The upper deck of a small pen-drawing robot holds its batteries, passes their current down and guides the pen. Measured in mm from the pen's axis, nose toward −x, a 58 x 48.6 holder for three AA cells is centred at (−37, 0), with solder pins 0.8 wide at (−64.3, −15.7) and (−9.7, 15.7) and M2 screws that enter soldered nuts with 2.8 pilots at (−37, ±15). Four pillars below, 6 in diameter with 4.2 pilots, stand at (−40, ±8) and (−13, ±8). The one at (−40, −8) takes plus from the front pin, through a 1.5 A resettable fuse on the deck, and the one at (−13, 8) takes minus from the rear pin; the other two carry no current. The pen is 10 mm thick. A child may press with 20 N at (−64.5, −15.7), and 2,000 boards a year are needed.

The deck has to connect the holder's pins to two of the pillars and carry the fuse, so a 1.6 mm FR4 circuit board does the whole job without a separate tray or wires. It follows the holder's 58 x 48.6 mm outline.

The front edge overhangs the pillars. Pressing with 20 N at 24.5 mm ahead of them gives 490 N mm. Across the two 4.4 mm pillar holes the section modulus is 17 mm³, so the stress is 29 MPa, well within FR4.

A tongue 16 mm wide runs back from the rear edge and ends round the pen's axis. Its 11 mm hole leaves a ring 2.5 mm wide and gives the pen 0.5 mm of play all round, so it slides freely. The pilots of pillars and nuts drop into 4.4 and 3 mm holes, which centre them for soldering. The holder's pins have 1.2 mm holes. Where the tongue meets the deck, 1 mm radii suit the router.

The model, in CadQuery:

```python
"""Battery board."""

import cadquery as cq

SIDES = (-1, 1)  # left, right
BOARD = 1.6  # FR4
SOLDER_NUT_HOLE = 3
ROUTER_R = 1
PEN_D = 11
DECK_X = -37
DECK_L = 58
PEN_RING_D = 16
PILLAR_XS = (-40, -13)
PILLAR_Y = 8
PILLAR_HOLE = 4.4
PILLARS = [(x, s * PILLAR_Y) for x in PILLAR_XS for s in SIDES]
CELL_PITCH = 15.7
HOLDER_L = 58
HOLDER_W = 48.6
HOLDER_END = 1.5
STRIP = 0.4
DECK_SCREW_Y = 15
DECK_SCREWS = [(DECK_X, s * DECK_SCREW_Y) for s in SIDES]  # they only fix the holder, and touch no net
HOLDER_PIN_HOLE = 1.2
HOLDER_INSIDE = HOLDER_L / 2 - HOLDER_END
HOLDER_PINS = [(DECK_X + s * (HOLDER_INSIDE - STRIP / 2), s * CELL_PITCH) for s in SIDES]  # plus, minus

back = DECK_X + DECK_L / 2

# tongue that guides the pen
tongue = (
    cq.Workplane("XY")
    .moveTo(back, 0)
    .slot2D(-2 * back + PEN_RING_D, PEN_RING_D)
    .extrude(BOARD)
)

# the corners between deck and tongue
inner_corners = cq.selectors.BoxSelector(
    (back - 0.1, -PEN_RING_D / 2 - 0.1, 0),
    (back + 0.1, PEN_RING_D / 2 + 0.1, BOARD),
)

board = (
    cq.Workplane("XY")
    .moveTo(DECK_X, 0)
    .rect(DECK_L, HOLDER_W)
    .extrude(BOARD)
    .edges("|Z")
    .fillet(ROUTER_R)
    .union(tongue)
    .edges("|Z")
    .edges(inner_corners)
    .fillet(ROUTER_R)
)

for d, places in ((PEN_D, [(0, 0)]), (PILLAR_HOLE, PILLARS), (SOLDER_NUT_HOLE, DECK_SCREWS), (HOLDER_PIN_HOLE, HOLDER_PINS)):
    board = board.pushPoints(places).circle(d / 2).cutThruAll()

result = board
```
